This part closes the cable end of a vacuum gauge's housing. Datum: gauge axis at the front face; z runs back, y up.

- Sleeve behind: outline 45 by 25.5, wide faces bowed R104, narrow R56, wall 1.2. Its end is an R104 arc in plan, nearest (z 19.5) at mid-width. Ribs block its top beyond x ±15, its back at x −6.5 and its sides outside y −3.7 to 1.2. The back (y negative) has a 2.8 hole at z 28.
- Sleeve bosses, 4 mm wide, round toward the axis and solid out to the side wall, centred at x ±17.8, y −5.7. An M2 screw to each clamps this part with 250 N.
- Front: plate and panel, 2.2 thick together, 42.2 by 25.2, centred at y −1.25, flush.
- Inside: a plug flange 30.8 by 12.5 centred at y −3.8, and a board 39 wide at y 2.5 to 4.1.

It must hold itself until screwed. Envelope 50 by 32. Indoors, to 50 °C; 10,000 a year.

The volume pays for a mould, and PC-ABS is tough enough for a snap. Behind a 1 mm rim, walls start at 1.8 mm, with 0.6° draft.

Following the sleeve's outline would leave under 1.8 mm outside the flange's lower corners, so the back stands 2.5 mm proud and ramps down at 45° to the sleeve.

Lips enter the sleeve with 0.15 mm play. A tongue 9 mm wide and 1.2 thick carries a 2.4 mm peg for the hole. The peg sits 8.8 mm from the root, but its catch, the highest edge, only 7.6 mm, and there the tongue must dip 0.8 mm: strain 1.5 × 1.2 × 0.8 / 7.6² = 2.5 %, with a 0.4 fillet at the root. That is about all that PC-ABS is allowed for a single snap, so the first mouldings need a snap test, with a look for cracks at the root.

A pair of ribs beside each screw runs from the plate to the boss, so the clamp does not bend the walls. Their ends meet the boss on about 7.4 mm² per screw, or 34 MPa; creep needs a test. Small nubs hold the visible seam at 0.3 mm.

CAD program (build123d, mm):

```python
"""Cap."""

import math
from build123d import *

WIDTH, HEIGHT = 45, 25.5
BOW_R, SIDE_R, CORNER_R = 104, 56, 0.5
SWELL = 2.5  # the cap stands proud on the back
SLEEVE_L, WALL = 60.5, 1.2
PEG_AT = -52
TIE_UP = -5.7
CAP_RIB_X, CAP_RIB_T, CAP_RIB_PITCH = 15.7, 1.4, 3.6
CAP_L, SEAM, NUB_W, RIM, RIM_R, DRAFT = 19.5, 0.3, 1.2, 1, 0.3, 0.6
FACE_AT = -SLEEVE_L - CAP_L
CAP_WALL, RAMP_WALL, THROAT = 1.8, 2.2, 2.4
LIP_T, LIP_L, LIP_PLAY, TONGUE_W, TONGUE_L = 1.2, 4.5, 0.15, 9, 11
TOP_LIP_W, BACK_LIP, BACK_LIP_W, SIDE_LIP, SIDE_LIP_W, ROOT_R = 24, 11, 5, -1.2, 3.6, 0.4
PEG_D, PEG_H, PEG_LEAD = 2.4, 0.4, 18  # counted from the sleeve's inside, it rises from 0 to a catch of 0.8
CAP_END = CAP_L - SEAM
CAP_REACH = CAP_L + 3  # past the ends of the curved seam
CAP_TAPER = CAP_REACH * math.tan(math.radians(DRAFT))
PANEL_T = 1
PLUG_PLATE_T = 1.2
FRONT_T = PANEL_T + PLUG_PLATE_T
ON = (Align.CENTER, Align.CENTER, Align.MIN)
UNDER = (Align.CENTER, Align.CENTER, Align.MAX)


def section(inset=0, swell=0):
    """The housing's outline, drawn in by inset."""
    with BuildSketch() as outline:
        Rectangle(2 * WIDTH, 2 * WIDTH)
        for turn, reach, radius in ((0, WIDTH / 2, SIDE_R), (90, HEIGHT / 2, BOW_R), (180, WIDTH / 2, SIDE_R), (270, HEIGHT / 2 + swell, BOW_R)):
            with Locations(Rot(Z=turn) * Pos(reach - radius) * Rot(Z=180)):
                Circle(radius - inset, mode=Mode.INTERSECT)
        fillet(outline.vertices(), CORNER_R)
    return outline.sketch


def drafted(inset, start, end, lean, swell=0):
    """The outline from z = start to end; lean 1 draws it in by the draft on the way, -1 lets it out."""
    step = lean * (end - start) * math.tan(math.radians(DRAFT))
    with BuildPart() as body:
        loft([Pos(Z=start) * section(inset, swell), Pos(Z=end) * section(inset + step, swell)], ruled=True)
    return body.part


def behind_seam(z):
    """What lies on the sleeve's side of the curved seam that crosses the axis at z."""
    return Solid.make_cylinder(BOW_R, 4 * HEIGHT, Plane((0, -2 * HEIGHT, z + BOW_R), x_dir=(0, 0, 1), z_dir=(0, 1, 0)))


def ramp(inset=0):
    """The plane of the 45 degree step from the cap's back down to the sleeve; its normal points out."""
    return Plane((0, -HEIGHT / 2, CAP_END), x_dir=(1, 0, 0), z_dir=(0, -1, 1)).offset(-inset)


def cap_lips():
    """The lips that enter the sleeve, and the tongue that carries the peg."""
    with BuildPart() as lips:
        for places, size, length in (
                ([(0, HEIGHT / 2)], (TOP_LIP_W, 8), LIP_L),
                ([(BACK_LIP, -HEIGHT / 2), (-BACK_LIP, -HEIGHT / 2)], (BACK_LIP_W, 8), LIP_L),
                ([(WIDTH / 2, SIDE_LIP), (-WIDTH / 2, SIDE_LIP)], (8, SIDE_LIP_W), LIP_L + 2),
                ([(0, -HEIGHT / 2)], (TONGUE_W, 8), TONGUE_L)):
            with BuildSketch(Plane.XY.offset(CAP_END - 1)):
                with Locations(*places):
                    Rectangle(*size)
            extrude(amount=length + 1, taper=2 * DRAFT)
        span = (CAP_END - 0.5, CAP_END + TONGUE_L + 1)
        add(drafted(WALL + LIP_PLAY, *span, 1), mode=Mode.INTERSECT)
        add(drafted(WALL + LIP_PLAY + LIP_T, *span, -1), mode=Mode.SUBTRACT)
        add(behind_seam(CAP_END), mode=Mode.INTERSECT)
    return lips.part


def cap_peg():
    """Snaps into the sleeve's hole; its top slopes as a lead-in."""
    inside = Plane((0, WALL - HEIGHT / 2, PEG_AT - FACE_AT), x_dir=(1, 0, 0), z_dir=(0, -1, 0))
    with BuildPart(inside) as peg:
        Cylinder(PEG_D / 2, LIP_T + LIP_PLAY)
        Cylinder(PEG_D / 2, WALL, align=ON)
        split(bisect_by=Plane(inside.location * Pos(Z=PEG_H) * Rot(X=-PEG_LEAD)), keep=Keep.BOTTOM)
    return peg.part


def cap_ribs():
    """A pair of ribs flanks each screw, from the plug plate to the sleeve's boss."""
    with BuildPart() as ribs:
        with BuildSketch(Plane.XY.offset(CAP_REACH)):
            with Locations(*[(CAP_RIB_X, TIE_UP + side * CAP_RIB_PITCH / 2) for side in (1, -1)]):
                Rectangle(WIDTH / 2 - WALL - CAP_RIB_X - 0.4, CAP_RIB_T, align=(Align.MIN, Align.CENTER))
        extrude(amount=PANEL_T - CAP_REACH, taper=DRAFT)
        add(behind_seam(CAP_L), mode=Mode.SUBTRACT)
        mirror(about=Plane.YZ)
    return ribs.part


with BuildPart() as cap:
    add(drafted(CAP_TAPER, 0, CAP_REACH, -1, SWELL))
    fillet(cap.faces().sort_by(Axis.Z)[0].edges(), RIM_R)
    split(bisect_by=ramp(), keep=Keep.BOTTOM)
    add(behind_seam(CAP_END), mode=Mode.SUBTRACT)
    add(drafted(CAP_TAPER + CAP_WALL, 0, CAP_REACH, 1, SWELL).split(ramp(RAMP_WALL), Keep.BOTTOM), mode=Mode.SUBTRACT)
    add(drafted(THROAT, 0, CAP_REACH, 1), mode=Mode.SUBTRACT)
    add(cap_lips())
    root = cap.edges().filter_by_position(Axis.Z, CAP_END - 0.1, CAP_END + 0.2).filter_by(lambda edge: edge.length < TONGUE_W)
    fillet(root.sort_by(Axis.Y)[:3], ROOT_R)  # where the tongue is stretched as it bends
    add([cap_peg(), cap_ribs()])
    add(drafted(CAP_TAPER + RIM, 0, FRONT_T, 1, SWELL), mode=Mode.SUBTRACT)  # recess of face panel and plug plate
    with Locations(*[(0, side * ((HEIGHT - WALL) / 2 - LIP_PLAY - 0.1), CAP_L) for side in (1, -1)]):
        Box(NUB_W, WALL + LIP_PLAY, 2 * SEAM, align=UNDER)  # nubs that keep the seam open

result = cap.part
```
